- Job: the loop that grips oily filter cans of 65 to 105 mm in a screw-tightened wrench, and springs open when slackened on the smaller ones.
- Datum: the saddle's back face, on the spindle's axis. The can seats on two toothed lands, with its nearest point about 14 mm in front of that face.
- Nut behind the saddle: two opposite flats 27.5 mm apart and 13 mm long, each with a central M6 screw and a 12 mm washer. The screws travel from 9.7 to 96.5 mm behind the datum.
- Saddle windows, one for each leg: 16 mm high at the back with 0.8 mm corner radii. The outer wall starts 17 mm from the axis and curves outward at 34 mm radius.
- The part's edges in these windows keep the nut from turning.
- Pull in a leg: 625 N in use, 1,400 N at worst.
- Bare hands, oil, damp.
- 10,000 a year; replaceable.

Bending round the guides decides the thickness. At 0.3 mm the strip sees 0.15 / 34 × 190,000 = 840 MPa, and the worst pull adds about 330 MPa. Stainless 301, hard rolled to spring back from 1,350 MPa, takes that and resists damp. At 0.5 mm, bending alone would reach 1,400 MPa.

The width of 14.3 mm just fits the flat of the window wall between its corner radii. At the 6.4 mm screw holes 2.4 mm² is left, or about 590 MPa at worst.

The strip is pierced and cropped in a die. The middle is rolled to a radius of 42.5 mm, so it springs open off small cans. The legs are straight, with a slight outward set at the washers to suit large cans. Small cans may pull part of it out.

Twenty-nine dimples, pierced from outside, raise sharp 0.2 mm rims that cut through the oil. The end corners are clipped to spare hands.

The part in CadQuery (millimetres):

```python
"""Band. The origin lies midway between its two screw holes. Drawn with its loop squeezed narrow; the free radii give its shape as made."""

from math import copysign, cos, inf, radians, sin
import cadquery as cq

OVERCUT = 0.1
WASHER_D = 12
NUT_AF = 27.5
NUT_L = 13
BAND_W, BAND_T = 14.3, 0.3  # EN 10151 temper C1500, which springs back from 1350 MPa; its round edges are drawn square
BAND_HOLE_D, BAND_CORNER = 6.4, 3  # the corners are clipped so that they can't cut a hand
BAND_END_X, BAND_END_Y = NUT_L / 2, (NUT_AF + BAND_T) / 2  # its ends lie on the nut's flats
LOOP_FREE_R = 42.5  # unfitted, its middle is one even curve, that of an 85 mm can, and its legs are straight
SPLAY_FREE_R = 18  # each leg is set outward at the washer's edge, in line with its pull on a large can
BAND_LEG = [(BAND_END_X + WASHER_D / 2, 100, 3, SPLAY_FREE_R), (27, 120, 8, inf), (36, 130, -18, LOOP_FREE_R), (1, 46, -36, LOOP_FREE_R)]
BAND_NOSE_FLAT = 1
DIMPLES, DIMPLE_PITCH, DIMPLE_STAGGER = 29, 6, 2.5  # pierced from outside; their sharp rims cut through the oil on the can
DIMPLE_HOLE_D, DIMPLE_D, DIMPLE_H = 0.8, 1.4, 0.2


def band_bends():
    """The band's middle line from end to end as (straight, radius, degrees, free radius); the nose's radius closes the loop."""
    y, heading = BAND_END_Y, 0
    for straight, radius, turn, _ in BAND_LEG:
        y += straight * sin(radians(heading)) + copysign(radius, turn) * (cos(radians(heading)) - cos(radians(heading + turn)))
        heading += turn
    nose = ((y + BAND_NOSE_FLAT * sin(radians(heading))) / cos(radians(heading)), -180 - 2 * heading, LOOP_FREE_R)
    straights = [row[0] for row in BAND_LEG] + [BAND_NOSE_FLAT]
    arcs = [row[1:] for row in BAND_LEG]
    return [(straight, *arc) for straight, arc in zip(straights + straights[::-1], arcs + [nose] + arcs[::-1])]


def band_line(out=0):
    """That line, or the one that runs the given distance outside it."""
    line, heading = cq.Workplane("XY").moveTo(BAND_END_X, BAND_END_Y + out), 0
    for straight, radius, turn, _ in band_bends():
        chord = 2 * (copysign(radius, turn) - out) * sin(radians(turn / 2))
        way = radians(180 - heading - turn / 2)
        line = line.polarLine(straight, 180 - heading).tangentArcPoint((chord * cos(way), chord * sin(way)))
        heading += turn
    return line.polarLine(BAND_LEG[0][0], 180 - heading)


def dimple_places():
    """Each dimple's place on the middle line, with z pointing into the loop."""
    middle = band_line().wire().val()
    length = middle.Length()
    places = []
    for k in range(DIMPLES):
        u = (length / 2 + (k - DIMPLES // 2) * DIMPLE_PITCH) / length
        across = cq.Vector(0, 0, (-1) ** k * DIMPLE_STAGGER)
        inward = cq.Vector(0, 0, 1).cross(middle.tangentAt(u))
        places.append(cq.Location(cq.Plane(middle.positionAt(u) + across, (0, 0, 1), inward)))
    return places


band = (
    band_line(BAND_T / 2).close().extrude(BAND_W / 2, both=True)
    .cut(band_line(-BAND_T / 2).close().extrude(BAND_W / 2, both=True))
    .edges("|Y and >X").chamfer(BAND_CORNER)
    .cut(cq.Workplane("XZ").circle(BAND_HOLE_D / 2).extrude(NUT_AF, both=True))
)

dimples = cq.Workplane("XY").pushPoints(dimple_places())
rim = cq.Solid.makeCone(DIMPLE_D / 2, (DIMPLE_HOLE_D + OVERCUT) / 2, BAND_T / 2 + DIMPLE_H)
pierced = cq.Solid.makeCylinder(DIMPLE_HOLE_D / 2, DIMPLE_D, cq.Vector(0, 0, -DIMPLE_D / 2))
band = band.union(dimples.eachpoint(lambda place: rim.moved(place)))
band = band.cut(dimples.eachpoint(lambda place: pierced.moved(place)))

result = band
```
